A welding spindle needs a housing that slides into a 20 mm wall as one cartridge. Measure z forward from the wall's front face, and x across and y up from the bore's centre. The wall has a 145 mm bore and six M8 threads on a 162 mm circle, two of them on the x axis. The front taper bearing's cup is 125 mm in diameter and 22 mm wide, its back at z = -15 and its cage reaching behind it. The rear cup is 110 x 19 mm, its back at z = -138. Both open outward. Seals 12 mm wide, of the same outside diameters, close the ends. A rotating ring starts at z = 36 and a locknut at z = -182. A switch bracket fixes to the rear face with two M5 screws at x = ±20, y = 60. Thrust is 5.9 kN toward the rear. Sixty are needed yearly.

Everything here is round and concentric, so the housing is turned from S235 hollow bar in two chuckings.

A 180 mm flange, 30 mm thick, bears on the wall's front, so thrust presses it home and doesn't load the six M8 screws. Their heads are sunk, and the flange ends 6 mm short of the rotating ring. Only the first 20 mm of the barrel fits the wall, at 144.94 mm. Behind that it is relieved to 144 mm and slides in easily.

The cup bores are 0.03 mm under size for a press fit, and run out to the ends to take the seals as well. Behind the front cup a recess of 114 mm, 8 mm deep, clears the cage. The remaining shoulder carries the thrust at about 3 MPa. The barrel ends at z = -180, 2 mm before the locknut, with two blind M5 holes for the bracket.

The model, in FreeCAD:

```python
"""Bearing housing."""

import math
import FreeCAD as App
import Part
from FreeCAD import Vector

UP = Vector(0, 0, 1)
DOWN = Vector(0, 0, -1)
PITCH = {3: 0.5, 4: 0.7, 5: 0.8, 6: 1, 8: 1.25, 10: 1.5, 12: 1.75, 16: 2}  # ISO metric coarse
TAP_DRILL = {3: 2.5, 4: 3.3, 5: 4.2, 6: 5, 8: 6.8, 10: 8.5, 12: 10.2, 16: 14}
CLEARANCE = {3: 3.4, 4: 4.5, 5: 5.5, 6: 6.6, 8: 9, 10: 11, 12: 13.5, 16: 17.5}  # ISO 273 medium
COUNTERBORE = {5: 10, 6: 11, 8: 15, 10: 18, 12: 20}  # DIN 974, each 1 deeper than the thread's size
LEAD_IN = 0.6
PLATE = 20


def grid(xs, ys, zs):
    return [Vector(x, y, z) for x in xs for y in ys for z in zs]


def both(size, about=0):
    return about - size, about + size


def circle_of(d, count, z=0, start=45):
    turns = [math.radians(start + 360 * k / count) for k in range(count)]
    return [Vector(d / 2 * math.cos(a), d / 2 * math.sin(a), z) for a in turns]


BOSS_D, BOSS_L, BARREL_D, BARREL_L, BARREL_BORE, BOSS_CIRCLE = 180, 30, 145, 180, 100, 162
FRONT_BEARING, REAR_BEARING = (80, 125, 29, 22), (70, 110, 25, 19)  # 32016 and 32014: bore, outside, width, cup
FRONT_SEAT = -15
REAR_SEAT = -138
CAGE_ROOM = (114, 8)  # behind the cup of the 32016
CUP_FIT = 0.03
HOME_SCREWS = grid(both(20), [60], [-BARREL_L])


def drums(points, way, d, length):
    """Cylinders that start at the points and run along way."""
    return [Part.makeCylinder(d / 2, length, p, way) for p in points]


def drilled(shape, points, face, d, depth):
    """Holes in the face that looks toward face."""
    return shape.cut(drums(points, face * -1, d, depth))


def cleared(shape, points, face, m, depth):
    return drilled(shape, points, face, CLEARANCE[m], depth)


def sunk(shape, points, face, m, depth):
    shape = cleared(shape, points, face, m, depth)
    return drilled(shape, points, face, COUNTERBORE[m], m + 1)


def tapped_blind(shape, points, face, m, depth):
    shape = drilled(shape, points, face, m, depth)
    return drilled(shape, points, face, TAP_DRILL[m], depth + round(3 * PITCH[m]))


def section(points, lead=LEAD_IN):
    """Half the section of a turned piece, (diameter, z) anticlockwise; its outside square corners are chamfered."""
    corners, out = [Vector(d / 2, 0, z) for d, z in points], []
    for before, here, after in zip(corners[-1:] + corners[:-1], corners, corners[1:] + corners[:1]):
        a, b = here - before, after - here
        shortest = min(a.Length, b.Length)
        a.normalize()
        b.normalize()
        if lead and here.x and a.cross(b).y < -0.999 and shortest > 2 * lead:
            out += [here - a * lead, here + b * lead]
        else:
            out.append(here)
    return Part.Face(Part.makePolygon(out + out[:1]))


BOSS_SCREWS = circle_of(BOSS_CIRCLE, 6, BOSS_L, 0)


def make_bearing_housing():
    fit, relief, front, rear = BARREL_D - 0.06, BARREL_D - 1, FRONT_BEARING[1] - CUP_FIT, REAR_BEARING[1] - CUP_FIT
    profile = section([(rear, -BARREL_L), (relief, -BARREL_L), (relief, -PLATE - 2), (fit, -PLATE), (fit, 0), (BOSS_D, 0), (BOSS_D, BOSS_L),
                       (front, BOSS_L), (front, FRONT_SEAT), (CAGE_ROOM[0], FRONT_SEAT), (CAGE_ROOM[0], FRONT_SEAT - CAGE_ROOM[1]),
                       (BARREL_BORE, FRONT_SEAT - CAGE_ROOM[1]), (BARREL_BORE, REAR_SEAT), (rear, REAR_SEAT)])
    housing = profile.revolve(Vector(0, 0, 0), Vector(0, 0, 1), 360)
    housing = sunk(housing, BOSS_SCREWS, UP, 8, BOSS_L)
    housing = tapped_blind(housing, HOME_SCREWS, DOWN, 5, 11)
    return housing


result = make_bearing_housing()
Part.show(result)
```
